On a pocket depth gauge, this part locks the sliding head by pressing a thin metal strip against the beam. Distances run outward from the strip's back, along the part's axis.

- An M2 x 0.4 thread in a steel wall lies from 0.34 to 4.34 mm.
- The plastic shell outside has a 2.6 mm hole and ends at up to 6.6 mm. Fingers must not rub on it.
- The axis is 4.3 mm above the table when the gauge lies on its back, and the part must not touch the table.
- Two fingers at 0.05 N m must press with at least 100 N. Hard use reaches 0.15 N m.
- It is used wet, sometimes in gloves. Half a turn must free the head.
- 10,000 a year.

At 0.05 N m an M2 screw presses with about 0.05 / (0.2 x 0.002) = 125 N, which is enough. Half a turn draws it back 0.2 mm.

The head is 7 mm across and 4.5 mm high. Its radius of 3.5 mm clears the table by 0.8 mm, and 0.05 N m then needs about 7 N from each finger. Twenty straight grooves, 0.3 mm deep, give grip when wet. The shank is 8.44 mm long, so the head stands at least 1.8 mm off the shell when locked. The tip has a 0.3 mm chamfer to start the thread.

It is turned, knurled and threaded from 303 stainless bar in one set-up, since 303 cuts freely and resists rust. Hard use twists the 1.5 mm thread core to about 220 MPa in shear and presses it to about 210 MPa, together some 440 MPa. That is too much for annealed bar, so the bar must be cold drawn to a higher yield strength.

The part in OpenSCAD (millimetres):

```openscad
// Thumbscrew. The underside of the head lies on z = 0.

$fn = 96;

BEAM_W = 15.5;
M2 = 2;
KNOB_Y = 16.8;
KNOB_D = 7;
KNOB_H = 4.5;
KNOB_EDGE = 0.4;
KNURLS = 20;
KNURL_D = 0.3;
GIB_T = 0.61;
SCREW_TIP = 0.3;
GIB_Y = BEAM_W / 2 + GIB_T;

function knurl_corners() = [
    for (k = [0 : 3 * KNURLS - 1])
        let (
            r = KNOB_D / 2 - (k % 3 == 1 ? KNURL_D : 0),
            a = k * 360 / (3 * KNURLS)
        )
        [r * cos(a), r * sin(a)]
];

module knurls() {
    linear_extrude(KNOB_H)
        polygon(knurl_corners());
}

module shank() {
    length = KNOB_Y - GIB_Y;
    r = M2 / 2;
    sink = 1; // runs up into the head

    rotate_extrude()
        polygon([
            [0, -length],
            [r - SCREW_TIP, -length],
            [r, -length + SCREW_TIP],
            [r, sink],
            [0, sink]
        ]);
}

module head() {
    r = KNOB_D / 2 + 0.1;
    edge = KNOB_EDGE + 0.1;

    intersection() {
        rotate_extrude()
            polygon([
                [0, 0],
                [r - edge, 0],
                [r, edge],
                [r, KNOB_H - edge],
                [r - edge, KNOB_H],
                [0, KNOB_H]
            ]);
        knurls();
    }
}

module screw() {
    union() {
        head();
        shank();
    }
}

screw();
```
